Design the cover of a greased two-stage gear case that turns with the steered drive wheel of a pallet truck; 200 are needed a year. Measured up from the wheel axis on the case's joint face, the intermediate shaft lies at 102 mm and the motor shaft at 183 mm. The cover locates the intermediate shaft's end bearing, 32 mm outside and 9 mm wide, which loads it with up to 1.8 kN under braking. On the motor shaft a 26 mm washer and a screw head stand 7 mm proud of the joint face. The case's rim is 99 mm to each side at its widest and runs from 98 mm below the axis to 248 mm above. It has M5 threads at (height, side) -70, ±70; 52, ±88; 160, ±62; 226, ±44, and 6 mm dowels at 112, ±77. The steering axis is 108 mm behind the joint face, and the unit turns in a well of 167 mm radius.

The lid has to hold a bearing in line with its twin in the case, so location matters more than strength: 1.8 kN on a 32 × 9 mm seat is only 6 MPa. It is cut from 15 mm aluminium 6061-T6 plate to the outline of the case's rim. The bearing seat and dowel holes are then machined in one set-up, which keeps their distance true.

One dowel hole is round. The other is a slot along the line between the dowels, so it only stops rotation and doesn't fight the first.

The seat is 9.3 mm deep, which leaves the bearing 0.3 mm of float, and a 26 mm relief behind it leaves 4.5 mm of plate. A blind pocket, 30 mm across and 10 mm deep, clears the motor shaft's washer and screw by 2 and 3 mm. Neither recess breaks through, so grease stays in. The outer corner swings at 158 mm, inside the 167 mm well. The flat joint face takes liquid sealant.

The part in CadQuery (millimetres):

```python
"""Gear lid. Closes the greased case; its face takes liquid sealant."""

import cadquery as cq

SIDES = (-1, 1)
CLEAR = {3: 3.4, 4: 4.5, 5: 5.5, 6: 6.6, 8: 9, 10: 11}
LEAD_IN = 0.5

LAY_BEARING = (15, 32, 9)
FINAL_M = 2
LAY_TEETH = 14
WHEEL_TEETH = 88
FIRST_M, MOTOR_TEETH, GEAR_TEETH = 1.5, 24, 84
LAY_UP = FINAL_M * (LAY_TEETH + WHEEL_TEETH) / 2
MOTOR_UP = LAY_UP + FIRST_M * (MOTOR_TEETH + GEAR_TEETH) / 2
LID_T = 15
CARRIER_UP, CARRIER_HALF = 248, 66
LID_SCREWS = [(x, s * y) for x, y in ((-70, 70), (52, 88), (160, 62), (226, 44)) for s in SIDES]
LID_DOWELS, DOWEL_D = [(112, -77), (112, 77)], 6
WASHER_POCKET = (30, 10)
BEARING_FLOAT = 0.3


def case_blank(thickness):
    """The gear case and its lid, with the axle at the origin and x up."""
    corners = [(CARRIER_UP, -CARRIER_HALF), (CARRIER_UP, CARRIER_HALF), (52, 99), (-52, 99), (-98, 46), (-98, -46), (-52, -99), (52, -99)]
    return (
        cq.Workplane("XY")
        .polyline(corners)
        .close()
        .extrude(thickness)
        .edges("|Z")
        .filter(lambda e: e.Center().x < 0)
        .fillet(30)
        .edges("|Z")
        .filter(lambda e: 50 < e.Center().x < 54)
        .fillet(40)
    )


lid = (
    case_blank(LID_T)
    .faces(">Z")
    .workplane(origin=(0, 0, LID_T))
    .pushPoints(LID_SCREWS)
    .hole(CLEAR[5])
    .faces(">Z")
    .workplane(origin=(0, 0, LID_T))
    .pushPoints(LID_DOWELS[:1])
    .hole(DOWEL_D)
)

# The second dowel only clocks the lid.
lid = (
    lid.faces(">Z")
    .workplane(origin=(0, 0, LID_T))
    .pushPoints(LID_DOWELS[1:])
    .slot2D(DOWEL_D + 2, DOWEL_D, 90)
    .cutThruAll()
)

# An H7 seat, in which the outer ring slides, with its lead-in and its shoulder
lid = (
    lid.faces("<Z")
    .workplane(origin=(LAY_UP, 0, 0))
    .cboreHole(LAY_BEARING[1] - 6, LAY_BEARING[1], LAY_BEARING[2] + BEARING_FLOAT, LAY_BEARING[2] + 1.5)
    .faces("<Z")
    .edges(cq.selectors.NearestToPointSelector((LAY_UP, 0, 0)))
    .chamfer(LEAD_IN)
)

lid = lid.faces("<Z").workplane(origin=(MOTOR_UP, 0, 0)).hole(*WASHER_POCKET)

result = lid
```
